- Base of a milling vise: carries both jaws and the drive. 3,000 a year.
- Datum: underside z = 0, centreline y = 0, fixed jaw's outer face x = 0.
- Table: 18 mm T-slots at 100 mm pitch, M16 bolts; 18 mm keys sunk 4 mm, along or across.
- Fixed jaw, 48 x 152 mm, at z = 68: cross key 10 mm wide, sunk 5 mm, at x = 22.5; M12 cap screws from below at x = 36, y = ±64. Takes 29 kN forward, up to 44 mm above its seat.
- Moving jaw: slides at z = 68 back to x = 349; 7 mm deep tongues in a 56 mm gap.
- Nut: 68 mm wide, runs between z = 20 and 49, pushes up with 19 kN.
- Screw: axis z = 40, journal 25 mm; 42 mm thrust bearing seated at x = 331, 33 kN rearward; 33 mm collar at x = 347.
- Flood coolant, chips. Room 460 x 250 mm.

The nut's tunnel is wider than the gap above it, so it has to be cored. At 3,000 a year a sand casting in GJL-300 suits that, milled and ground on the mating faces.

- Flanges hold the nut down. They are 19 mm thick where it bears and 16 mm at the root. The side walls beside the tunnel are 35 mm.
- The thrust goes into a full-width cross web. On the bearing seat it is 33 kN / 895 mm² = 37 N/mm², with 16 mm of iron behind.
- The M12 heads sit in 20 mm counterbores that would leave under 3 mm of wall at the rail's side. A 38 mm bulge round each gives over 8 mm.
- A ball oiler feeds the journal. Its seat stops 3.5 mm above the bore, and only a 3 mm hole goes on.
- Open 18 mm slots in the lugs take bolts from y = ±96 outward, so they reach T-slots at ±100 mm.
- A trough inside an 18 mm rim gathers coolant; notches beside the lugs drain it. Side windows let chips out of the tunnel.

The model, in CadQuery:

```python
"""Body."""

from math import radians, tan
import cadquery as cq

JAW_W, BED_L, BED, BED_CORNER = 152, 346, 68, 14
BASE_FRONT, BASE_REAR, BASE_W, BASE_CORNER = -28, 372, 206, 26
RIM, RIM_W, TROUGH, APRON_W = 18, 8, 11, 40
LUG_X, LUG_TIP, LUG_H, LUG_ROOT_W, LUG_TIP_W = 137, 113, 19, 76, 44
SWELL_W, DRAIN_W, DRAIN_SLOPE, PAD_D, PAD_H = 92, 96, 10, 38, 21
SLOT_W, SLOT_Y, MOUTH_R = 18, 96, 4  # takes M16 T-bolts for ISO 299 T-slots 18
DIP = 3  # the rear rim dips under the screw, where the bearing seat's cutter passes
BULGE_D, BULGE_H = 38, 38
WINDOW_X, WINDOW_Z, WINDOW_L, WINDOW_H = 290, 17, 58, 25
GUIDE_W, GUIDE_H, NECK_W, CHANNEL_W, FLOOR, ROOF = 56, 9, 60, 82, 16, 52
FLANGE, FLANGE_W = 49, 70  # machined strips under the flanges
WAY, WAY_Y, WAY_W, WAY_FROM, WAY_TO = 20, 17, 10, 24, 282  # strips that keep the slack nut from tipping
AXIS, BOSS_D, BOSS_FRONT, BOSS_REAR, WEB, RECESS_D = 40, 50, 310, 349, 50, 42.5
RECESS_DEPTH, RECESS_STOCK, SPOT_D, SPOT_X = 21, 1.5, 36, 347
OIL_WAY_L, OIL_WAY_DEPTH = 8, 1  # a pocket over the journal leads the oil forward to the thrust bearing
OILER_X, OILER, OIL_HOLE = 341, (8, 8), 3  # short press-in ball oiler
OILER_SEAT, OIL_HOLE_X = OILER[1] + 1, OILER_X - 2  # a blind seat and an oil hole set forward leave the loaded rear of the boss whole
STOCK = 3
DRAFT = 1
CAST_R = 3
CORE_R = 2
TENON_W, KEYWAY = 18, 4
TENON_YS, TENON_XS = (-60, 60), (LUG_X - 100, LUG_X + 100)  # in one T-slot with the bolts, or lengthwise
TENON_SCREW = (6, 12)
TENON_TAP = 12
KEY_X = 22.5
KEY_W = 10
KEY_SUNK = 5
BOLT = (12, 60)
BOLT_X = 36
BOLT_Y = 64
BOLT_SEAT = 26
JOURNAL_D = 25
METRIC = {5: (0.8, 5.5, 10, 8.5, 4), 6: (1, 6.6, 11, 10, 5), 10: (1.5, 11, 18, 16, 8), 12: (1.75, 13.5, 20, 18, 10)}


def both_sides(half):
    """An outline from its half on the positive side of the first axis."""
    return half + [(-u, v) for u, v in half[::-1] if u]


def both_ends(half):
    """The same about the other axis."""
    return [(u, -v) for u, v in half[::-1]] + half


def tap_drill(d, thread):
    """Diameter and full depth of the hole for a blind thread."""
    pitch = METRIC[d][0]
    return round(d - pitch - 0.01, 1), thread + 2 * pitch


def tapped_hole(d, thread):
    """A blind tapped hole along +z, with the point of its drill."""
    core, depth = tap_drill(d, thread)
    return (
        cq.Workplane("XZ")
        .polyline([(0, 0), (d / 2, 0), (d / 2, thread), (core / 2, thread), (core / 2, depth), (0, depth + core / 2 * tan(radians(20)))])
        .close()
        .revolve(360, (0, 0, 0), (0, 1, 0))
    )


def body_blank():
    """The outside of the casting, with its machining stock."""
    middle, length = (BASE_FRONT + BASE_REAR) / 2, BASE_REAR - BASE_FRONT
    foot = (BED - TROUGH) * tan(radians(DRAFT))
    corners = both_ends([
        (BASE_REAR, BASE_W / 2),
        (LUG_X + SWELL_W / 2, BASE_W / 2),
        (LUG_X + LUG_TIP_W / 2 + 2, LUG_TIP),
        (LUG_X - LUG_TIP_W / 2 - 2, LUG_TIP),
        (LUG_X - SWELL_W / 2, BASE_W / 2),
        (BASE_FRONT, BASE_W / 2),
    ])
    outline = (
        cq.Sketch()
        .polygon(corners + corners[:1])
        .vertices("not(<X or >X)").fillet(BED_CORNER if False else 26 if BASE_CORNER == 26 else BASE_CORNER)
        .reset()
        .vertices("<X or >X").fillet(BASE_CORNER)
        .reset()
    )
    trough = cq.Sketch().rect(length - 2 * RIM_W, BASE_W - 2 * RIM_W).vertices().fillet(BASE_CORNER - RIM_W).reset()
    rails = (
        cq.Sketch()
        .rect(BED_L + 2 * foot, JAW_W + 2 * foot)
        .vertices(">X").fillet(BED_CORNER + foot)
        .reset()
        .vertices("<X").fillet(CAST_R)
        .reset()
    )

    # Coolant trough, with a drain notch on each side of the lugs
    hollow = (
        cq.Workplane(cq.Plane((middle, 0, RIM), (1, 0, 0), (0, 0, -1)))
        .placeSketch(trough)
        .extrude(RIM - TROUGH, taper=10)
        .faces("<Z").edges().fillet(CAST_R)
    )
    drain = (
        cq.Workplane("XZ", origin=(LUG_X, LUG_TIP + 15, 0))
        .polyline(both_sides([(DRAIN_W / 2, TROUGH), (DRAIN_W / 2 + DRAIN_SLOPE, RIM)]))
        .close()
        .extrude(2 * (LUG_TIP + 15))
    )
    dip = (
        cq.Workplane("YZ", origin=(BASE_REAR - 2 * RIM_W, 0, 0))
        .polyline(both_sides([(APRON_W / 2 - DRAIN_SLOPE, RIM - DIP), (APRON_W / 2, RIM)]))
        .close()
        .extrude(4 * RIM_W)
    )
    blank = (
        cq.Workplane(origin=(middle, 0, -STOCK))
        .box(length + 20, 2 * LUG_TIP + 30, RIM + STOCK, centered=(True, True, False))
        .cut(hollow.union(drain).union(dip))
    )

    # Rails, a bulge round each jaw bolt, and the bolt lugs
    rail_block = (
        cq.Workplane(origin=(BED_L / 2, 0, TROUGH))
        .placeSketch(rails)
        .extrude(BED + STOCK - TROUGH, taper=DRAFT)
    )
    bulges = (
        cq.Workplane(origin=(BOLT_X, 0, TROUGH))
        .pushPoints([(0, -BOLT_Y), (0, BOLT_Y)])
        .circle(BULGE_D / 2)
        .extrude(BULGE_H - TROUGH, taper=2 * DRAFT)
        .faces(">Z").edges().fillet(2)
    )
    lugs = (
        cq.Workplane(origin=(LUG_X, 0, TROUGH))
        .polyline(both_sides(both_ends([(LUG_ROOT_W / 2, JAW_W / 2 - 5), (LUG_TIP_W / 2, LUG_TIP + 5)])))
        .close()
        .extrude(LUG_H - TROUGH, taper=5)
        .faces(">Z").edges().fillet(1.5)
    )
    feet = cq.selectors.BoxSelector(
        (-CAST_R, -BOLT_Y - BULGE_D / 2, TROUGH - 0.1), (BED_L + CAST_R, BOLT_Y + BULGE_D / 2, TROUGH + 0.1)
    ) + cq.selectors.BoxSelector(
        (LUG_X - LUG_ROOT_W / 2, -LUG_TIP - 6, TROUGH - 0.1), (LUG_X + LUG_ROOT_W / 2, LUG_TIP + 6, TROUGH + 0.1)
    )
    blank = blank.union(rail_block).union(bulges).union(lugs).edges(feet).fillet(CAST_R)

    pad = (
        cq.Workplane(origin=(LUG_X, SLOT_Y + PAD_D / 2 - 3, LUG_H - 1))
        .slot2D(2 * PAD_D, PAD_D, 90)
        .extrude(PAD_H - LUG_H + 1, taper=20)
    )
    apron = (
        cq.Workplane(origin=(BASE_FRONT / 2 + RIM_W / 2, 0, TROUGH - 1))
        .rect(-BASE_FRONT, APRON_W)
        .extrude(FLOOR - TROUGH + 1, taper=10)
    )
    envelope = (
        cq.Workplane(origin=(0, 0, -STOCK))
        .placeSketch(outline)
        .extrude(BED + 3 * STOCK, taper=1.5 * DRAFT)
    )
    blank = blank.union(pad).union(pad.mirror("XZ")).union(apron).intersect(envelope)
    return (
        blank.faces("|Z")
        .filter(lambda f: abs(f.Center().z - RIM) < 0.01)
        .edges()
        .fillet(CAST_R / 2)
    )


def body_room():
    """What the core forms: the channel, the neck between the rails, the windows and the rough recess."""
    front, side, step, lip = -2 * CAST_R, CHANNEL_W / 2, BED - GUIDE_H, GUIDE_W / 2 - STOCK
    inner, outer = WAY_Y - WAY_W / 2, WAY_Y + WAY_W / 2
    ways = [(inner, FLOOR), (inner, WAY + STOCK), (outer, WAY + STOCK), (outer, FLOOR)]
    flange = [(FLANGE_W / 2, ROOF), (FLANGE_W / 2, FLANGE - STOCK), (NECK_W / 2, FLANGE - STOCK)]
    walls = [(side, FLOOR), (side, ROOF)]
    neck = [(NECK_W / 2, step - 1), (lip, step + 2), (lip, BED + 2 * STOCK)]
    room = (
        cq.Workplane(origin=(WAY_TO, 0, FLOOR))
        .box(BOSS_FRONT - WAY_TO, CHANNEL_W, ROOF - FLOOR, centered=(False, True, False))
        .edges("not <X").fillet(CORE_R)
    )
    for x0, x1, half in (
        (front, WAY_FROM, walls + flange + neck),
        (WAY_FROM, WAY_TO, ways + walls + flange + neck),
        (WAY_TO, BOSS_REAR + CAST_R, [(NECK_W / 2, WEB)] + neck),
    ):
        section = (
            cq.Workplane("YZ", origin=(x0, 0, 0))
            .polyline(both_sides(half))
            .close()
            .extrude(x1 - x0)
            .edges("|X").fillet(CORE_R)
        )
        room = room.union(section)
    windows = (
        cq.Workplane(origin=(WINDOW_X, 0, WINDOW_Z))
        .box(WINDOW_L, JAW_W + 2 * CAST_R, WINDOW_H, centered=(True, True, False))
        .edges("|Y").fillet(CAST_R)
        .cut(
            cq.Workplane(origin=(WINDOW_X, 0, 0))
            .box(2 * WINDOW_L, CHANNEL_W - 2 * CAST_R, BED, centered=(True, True, False))
        )
    )
    recess = (
        cq.Workplane("YZ", origin=(BOSS_FRONT, 0, AXIS))
        .circle(RECESS_D / 2 - RECESS_STOCK)
        .extrude(RECESS_DEPTH - RECESS_STOCK)
        .faces(">X").edges().fillet(CORE_R)
    )
    return room.union(windows).cut(screw_boss()).union(recess)


def screw_boss():
    """The round boss, and the pad below it that carries it down to the trough."""
    web = (
        cq.Workplane("YZ", origin=(BOSS_FRONT, 0, 0))
        .polyline(both_sides([(NECK_W / 2 - CORE_R + 1, TROUGH), (NECK_W / 2 - CORE_R, WEB)]))
        .close()
        .extrude(BOSS_REAR - BOSS_FRONT)
    )
    boss = (
        cq.Workplane("YZ", origin=(BOSS_FRONT, 0, AXIS))
        .circle(BOSS_D / 2)
        .extrude(BOSS_REAR - BOSS_FRONT)
        .union(web)
        .edges("|X")
        .edges(cq.selectors.BoxSelector((BOSS_FRONT, -BOSS_D / 2, WEB - 0.1), (BOSS_REAR, BOSS_D / 2, WEB + 0.1)))
        .fillet(CAST_R)
    )
    lean = (BED - TROUGH) * tan(radians(DRAFT))
    behind = (
        cq.Workplane("XZ", origin=(0, NECK_W / 2, 0))
        .polyline([(BOSS_REAR, TROUGH), (BOSS_REAR + 1, TROUGH), (BOSS_REAR + 1, BED), (BOSS_REAR - lean, BED)])
        .close()
        .extrude(NECK_W)
    )
    return boss.cut(behind)


def body_casting():
    return body_blank().union(screw_boss()).cut(body_room())


length = BASE_REAR - BASE_FRONT
body = body_casting().intersect(
    cq.Workplane(origin=(LUG_X, 0, 0)).box(2 * length, 2 * BASE_W, BED, centered=(True, True, False))
)

# Guides for the jaw and the nut, and the slots for the keys
guides = (
    cq.Workplane(origin=(BASE_FRONT, 0, BED - GUIDE_H))
    .pushPoints([(0, side * (GUIDE_W / 2 - STOCK)) for side in (1, -1)])
    .box(length, 2 * STOCK, GUIDE_H, centered=(False, True, False))
)
nut_way = (
    cq.Workplane(origin=(-2 * CAST_R, 0, WAY))
    .box(WAY_TO + 3 * CAST_R, FLANGE_W + 2, FLANGE - WAY, centered=(False, True, False))
)
key_slot = (
    cq.Workplane(origin=(KEY_X, 0, BED - KEY_SUNK))
    .box(KEY_W, BASE_W, KEY_SUNK, centered=(True, True, False))
)
long_keyway = cq.Workplane(origin=(BASE_FRONT, 0, 0)).box(length, TENON_W, KEYWAY, centered=(False, True, False))
cross_keyway = cq.Workplane(origin=(LUG_X, 0, 0)).box(TENON_W, 2 * SLOT_Y, KEYWAY, centered=(True, True, False))
body = body.cut(guides).cut(nut_way).cut(key_slot).cut(long_keyway).cut(cross_keyway)

slot = (
    cq.Workplane(origin=(LUG_X, SLOT_Y + SLOT_W / 2, 0))
    .slot2D(2 * SLOT_W, SLOT_W, 90)
    .extrude(PAD_H)
    .union(cq.Workplane(origin=(LUG_X, LUG_TIP, 0)).box(PAD_D, SLOT_W, PAD_H, centered=(True, False, False)))
    .edges("|Z")
    .edges(cq.selectors.BoxSelector((LUG_X - SLOT_W / 2 - 1, LUG_TIP - 0.1, 0), (LUG_X + SLOT_W / 2 + 1, LUG_TIP + 0.1, PAD_H)))
    .fillet(MOUTH_R)
)
body = body.cut(slot).cut(slot.mirror("XZ"))

# Holes from below
body = (
    body.copyWorkplane(cq.Workplane(cq.Plane((0, 0, 0), (1, 0, 0), (0, 0, -1))))
    .pushPoints([(BOLT_X, -BOLT_Y), (BOLT_X, BOLT_Y)])
    .cboreHole(METRIC[BOLT[0]][1], METRIC[BOLT[0]][2], BOLT_SEAT)
    .copyWorkplane(cq.Workplane(cq.Plane((0, 0, KEYWAY), (1, 0, 0), (0, 0, -1))))
    .pushPoints([(x, 0) for x in TENON_XS])
    .hole(TENON_SCREW[0], FLOOR)
)
for y in TENON_YS:
    body = body.cut(tapped_hole(TENON_SCREW[0], TENON_TAP).translate((LUG_X, y, KEYWAY)))

# Screw bore, bearing recess, collar face and oiler
seat, bore = BOSS_FRONT + RECESS_DEPTH, JOURNAL_D / 2
screw_bore = (
    cq.Workplane(origin=(0, 0, AXIS))
    .polyline([
        (BOSS_FRONT, 0), (BOSS_FRONT, RECESS_D / 2), (seat, RECESS_D / 2), (seat, bore),
        (SPOT_X, bore), (SPOT_X, SPOT_D / 2), (BOSS_REAR, SPOT_D / 2), (BOSS_REAR, 0),
    ])
    .close()
    .revolve(360, (0, 0, 0), (1, 0, 0))
)
oiler = cq.Workplane(origin=(OILER_X, 0, AXIS + BOSS_D / 2 - OILER_SEAT)).circle(OILER[0] / 2).extrude(OILER_SEAT)
oil_hole = cq.Workplane(origin=(OIL_HOLE_X, 0, AXIS)).circle(OIL_HOLE / 2).extrude(BOSS_D / 2)
oil_way = cq.Workplane("YZ", origin=(seat, 0, AXIS + OIL_WAY_DEPTH)).circle(bore).extrude(OIL_WAY_L)
body = body.cut(screw_bore).cut(oiler).cut(oil_hole).cut(oil_way)

result = body
```
